Inside a drone's nose we need a place for three electronic units, all stuck on with foam tape: an autopilot (90 by 40 mm, 31 high, 75 g), a satellite receiver (46 mm round, 16 high, 35 g) that must see the sky, and a radio (44 by 24 by 12 mm, 20 g).

The mount is a flat wall behind. From its middle and its lower row of holes: 3.4 mm holes at ±42, heights 0 and 76, for 2.9 mm thread-forming screws that come through the 2 mm wall with 7.5 mm to bite. A lead opening 50 wide and 34 high is centred at height 44 and must stay clear.

The nose slips on from the front. Its floor lies 38 mm below the datum at the wall, 20 mm below at 62 mm ahead, and 4 mm below at 104 mm ahead, where it is about 130 mm wide inside. 12 a year.

Two units lie flat and one can stand, so the part is an L: a back on the wall and a shelf in front of it. I print it in PA12, since gussets and screw bosses then come in one piece and the nylon takes thread-forming screws directly.

The shelf is 100 mm wide for the 90 mm autopilot, and 102 mm long: 40 and 46 mm for the two units with some room. The receiver goes in front under the plastic nose. The shelf's top is 12 mm above the lower screws, and its front corners have 25 mm radii to follow the narrowing shell. The radio sits on the back, above the lead opening.

At 2.5 mm a flat shelf would tremble and disturb the autopilot's sensors. Two gussets underneath run 82 mm forward, 18 mm deep at the wall and tapering out as the nose's floor rises. The bosses are 9 mm long with 2.3 mm holes, so the screws get their full bite.

CAD program (FreeCAD, mm):

```python
"""Avionics shelf. A bracket on the wall in the drone's nose. The origin is on the wall's front face, in the middle of its width and 15 mm below the lower row of holes;
z is up and the shelf runs forward, toward -y. Levels in the constants count from the ground."""

import FreeCAD as App
import Part
from FreeCAD import Vector

PILOT = {2.9: 2.3, 3.5: 2.8}  # thread-forming screws in printed nylon
PLATE = 2
DECK_Z = 257
DECK_TOP = DECK_Z + PLATE
FRAME_Y = 344  # from the drone's middle to the frame that carries the wall
BLOCK_T = 12
BULKHEAD_Y = FRAME_Y + BLOCK_T / 2
CORNER_R = 4  # outer corners of the back; the lead opening's have twice this radius
YOKE_T = 12
BLOCK_Z = DECK_TOP + YOKE_T
SHELF_Z, SHELF_W, SHELF_L, SHELF_T, SHELF_BACK = 298, 100, 102, 2.5, (280, 372)
SHELF_SCREWS = [(x, z) for x in (-42, 42) for z in (286, 362)]
BULKHEAD_EYE = (50, 34, 330)  # width, height and level of the cable window
Y = Vector(0, 1, 0)


def rounded_plate(width, height, z, radius):
    """An upright plate with rounded corners, its back on y = 0 and its middle at level z."""
    plate = Part.makeBox(width, SHELF_T, height, Vector(-width / 2, -SHELF_T, z - height / 2))
    corners = [e for e in plate.Edges if abs(e.BoundBox.YLength - SHELF_T) < 0.01]
    return plate.makeFillet(radius, corners)


NOSE_ORIGIN = Vector(0, -BULKHEAD_Y - PLATE, BLOCK_Z)

low, top, level = (z - NOSE_ORIGIN.z for z in (*SHELF_BACK, SHELF_Z))

back = rounded_plate(SHELF_W, top - low, (low + top) / 2, CORNER_R)
eye_width, eye_height, eye_z = BULKHEAD_EYE
back = back.cut(rounded_plate(eye_width, eye_height, eye_z - NOSE_ORIGIN.z, 2 * CORNER_R))

board = Part.makeBox(SHELF_W, SHELF_L, SHELF_T, Vector(-SHELF_W / 2, -SHELF_L, level - SHELF_T))
front_corners = [
    e for e in board.Edges
    if abs(e.BoundBox.ZLength - SHELF_T) < 0.01 and e.CenterOfMass.y < -SHELF_L / 2
]
board = board.makeFillet(SHELF_W / 4, front_corners)

ribs = []
for x in (-SHELF_W / 4, SHELF_W / 4):
    x0 = x - SHELF_T / 2
    profile = Part.makePolygon([
        Vector(x0, 0, low),
        Vector(x0, 0, level),
        Vector(x0, -0.8 * SHELF_L, level),
        Vector(x0, -0.8 * SHELF_L, level - SHELF_T),
        Vector(x0, 0, low),
    ])
    ribs.append(Part.Face(profile).extrude(Vector(SHELF_T, 0, 0)))

screws = [Vector(x, 0, z - NOSE_ORIGIN.z) for x, z in SHELF_SCREWS]
bosses = [Part.makeCylinder(4, 9, at, -Y) for at in screws]
part = back.multiFuse([board, *ribs, *bosses]).removeSplitter()
for at in screws:
    part = part.cut(Part.makeCylinder(PILOT[2.9] / 2, 9, at, -Y))

result = part
Part.show(result)
```
